Technicians reach a robot's computer and plugs through an opening in the rear of its plastic tower. Design the lid for it.

The tower's face is flat, painted ABS, 2.5 mm thick. With u from its middle and v up the slope, the face is 157 mm wide to each side at v 0 and 109 at v 180; its side edges are rounded to 6 mm. The opening reaches u ±118 at v 20 and ±88 at v 156. Ten M4 threads stand round it at (±45, 9), (±129, 10), (±114, 88), (±95, 166) and (±32, 167). Their heads, 9 across and 1 high, stick out and set the gap. In it lies 1.5 mm foam, 18 mm wide round the opening.

The lid must keep out splashing water from -10 to 40 °C and match the tower's white. It is opened with a hand tool, a few times a year. Yearly need: 100.

The lid has to cover the foam, bear on ten hard heads and move with the tower in heat. ABS sheet does the last by itself: it is the tower's own material, so no screw is pushed aside as both grow. It also takes the same paint.

A flat trapezium is enough, since the face is flat. Its corners lie at (±140, 2) and (±103, 174), rounded to 9 mm. That overlaps the opening by 18 mm all round, the full width of the foam, and stays on the flat part of the face.

The sheet is 3 mm thick. The screws stand 63 to 90 mm apart, and between them the sheet alone must keep the foam squeezed from 1.5 to 1 mm. Whether it does so on the longest span is to be shown in a spray test.

The ten holes are 4.5 mm. At this volume a CNC router makes outline and holes in one go, without a die. A laser won't do: it melts and chars the edge of ABS, and the fumes hold hydrogen cyanide.

The model, in CadQuery:

```python
"""Tower hatch."""

import cadquery as cq

CLEAR = {3: 3.4, 4: 4.5, 5: 5.5, 6: 6.6, 8: 9}
TOWER_HATCH = [(140, 2), (103, 174)]
TOWER_HATCH_T = 3
TOWER_HATCH_SCREWS = [(45, 9), (129, 10), (114, 88), (95, 166), (32, 167)]  # one half of them
SIDES = (-1, 1)


def paired(points):
    """The points on the -x side, then those on the +x side."""
    return [(side * x, y) for side in SIDES for x, y in points]


def symmetric(half):
    """A whole outline from its +x half."""
    return half + [(-x, y) for x, y in half[::-1]]


hatch = (
    cq.Workplane("XY")
    .polyline(symmetric(TOWER_HATCH))
    .close()
    .extrude(TOWER_HATCH_T)
    .edges("|Z")
    .fillet(9)
    .faces(">Z")
    .workplane(origin=(0, 0, 0))
    .pushPoints(paired(TOWER_HATCH_SCREWS))
    .hole(CLEAR[4])
)

result = hatch
```
